A circuit breaker shows its true contact position by a flag, and we need the lever that takes this motion from the contact carrier to the flag, 2,000,000 times a year. The lever turns on a post 2.4 across at the case wall, 10 high and slightly tapered, with a boss of the cover 12.7 above that wall. With angles from the line to the flag's axle, 13.7 away, a 2 mm pin on the carrier moves from radius 6.3 at 50° to radius 8.4 at 84° as the contacts close; its end is 0.5 above the wall and the carrier itself starts 3 above it. The flag has a fork with a slot 2.8 wide, lying 0.2 to 2.1 above the wall, and must be turned 27° by this lever; loads are only friction, and the case runs warm.

Both ends of this lever work in the thin space under the carrier, so the arms form one plate 1.9 thick, which leaves 0.9 to the carrier. It is injection-moulded in flame-retardant PBT with 30% glass.

The input is a fork with a 2.15 slot, open at its end, because the 2 mm pin moves 2.1 in and out while it turns the lever 35°.

The output is a round knob, 2.6 across, at radius 6.3. It swings about 17° to each side of the line to the flag's axle. That turns the flag by 2 × atan(1.88 / 7.72) ≈ 27°, and the knob slides only 0.5 in the flag's slot.

A plate this thin would rock on its post. The hub is therefore 12.3 long, with a bore tapered like the post and 0.2 wider, and it ends 0.2 below the cover's boss, which keeps the lever down. Two upright horns stand beside the hub.

The model, in build123d:

```python
"""Signal lever, drawn with the contacts open. Follows the carrier's pin and swings the flag.

The post stands on the z axis, the case wall is at z = 1.5, and the flag's axle lies at -57 degrees from the x axis.
"""

from math import atan2, degrees
from build123d import *

WALL = 1.5
DRAFT = 0.5
PLAY = 0.2
PIN_D = 2
BORE = PIN_D + 0.15
BOSS_D = 4.8
POST_D = 2.4
AXLE_TOP = 11.5


def polar(radius, angle):
    return Vector(radius, 0).rotate(Axis.Z, angle)


def bearing(vector):
    return degrees(atan2(vector.Y, vector.X))


PIVOT = Vector(-43.5, 11.5)
SIGNAL = Vector(-59, 12.3)
PAWL = Vector(-9.3, 0)
KNOB = polar(6.3, -74)
LOW_Z = (1.7, 3.6)
LATCH_Z = (12, 14)


def outline(*points):
    """A face through these corners; a third number is the corner's radius."""
    with BuildSketch() as sketch:
        with BuildLine():
            FilletPolyline([p[:2] for p in points], radius=[sum(p[2:]) for p in points], close=True)
        make_face()
    return sketch.sketch


def disc(centre, diameter):
    with BuildSketch() as sketch, Locations(centre):
        Circle(diameter / 2)
    return sketch.sketch


def bar(start, end, width):
    run = Vector(end) - Vector(start)
    with BuildSketch() as sketch, Locations(Vector(start) + run / 2):
        SlotCenterToCenter(run.length, width, bearing(run))
    return sketch.sketch


def prism(face, root, tip, taper=DRAFT):
    """A face extruded from one height to another, narrowing by the draft."""
    plane = Plane((0, 0, root), z_dir=(0, 0, tip - root))
    with BuildPart() as part:
        with BuildSketch(Plane.XY.offset(root)):
            add(face)
        extrude(amount=abs(tip - root), dir=plane.z_dir)
        if taper:
            draft([f for f in part.faces() if abs(f.normal_at().Z) < 0.5], plane, taper)
    return part.part


def socket(axle):
    """The bore that runs on one of the base's drafted axles."""
    return prism(disc((0, 0), axle + PLAY), WALL, AXLE_TOP)


def fork(angle, length, slot, root):
    """A forked arm along an angle; its slot is open at the tip."""
    half = slot / 2 + 1.2
    return Rot(Z=angle) * (outline((0, -1.8), (length, -half, 0.5), (length, half, 0.5), (0, 1.8)) - bar((root, 0), (length + 2, 0), slot))


low, top = LOW_Z
horns = [bar((0, 0), polar(4.7, 33), 2.2), bar((0, 0), polar(3.5, -122), 2.2)]
with BuildPart() as part:
    with BuildSketch(Plane.XY.offset(low)):
        Circle(2.4)
        add([fork(bearing(PIVOT + PAWL - SIGNAL), 9, BORE, 5.9), bar((0, 0), KNOB, 1.2), disc(KNOB, 2.6), *horns])
    extrude(amount=top - low)
    add(prism(disc((0, 0), BOSS_D), top, LATCH_Z[1]))
    for horn in horns:
        add(prism(horn, top, 12))
    add([socket(POST_D), prism(disc((0, 0), POST_D + 0.4), LATCH_Z[1], AXLE_TOP)], mode=Mode.SUBTRACT)

result = part.part
```
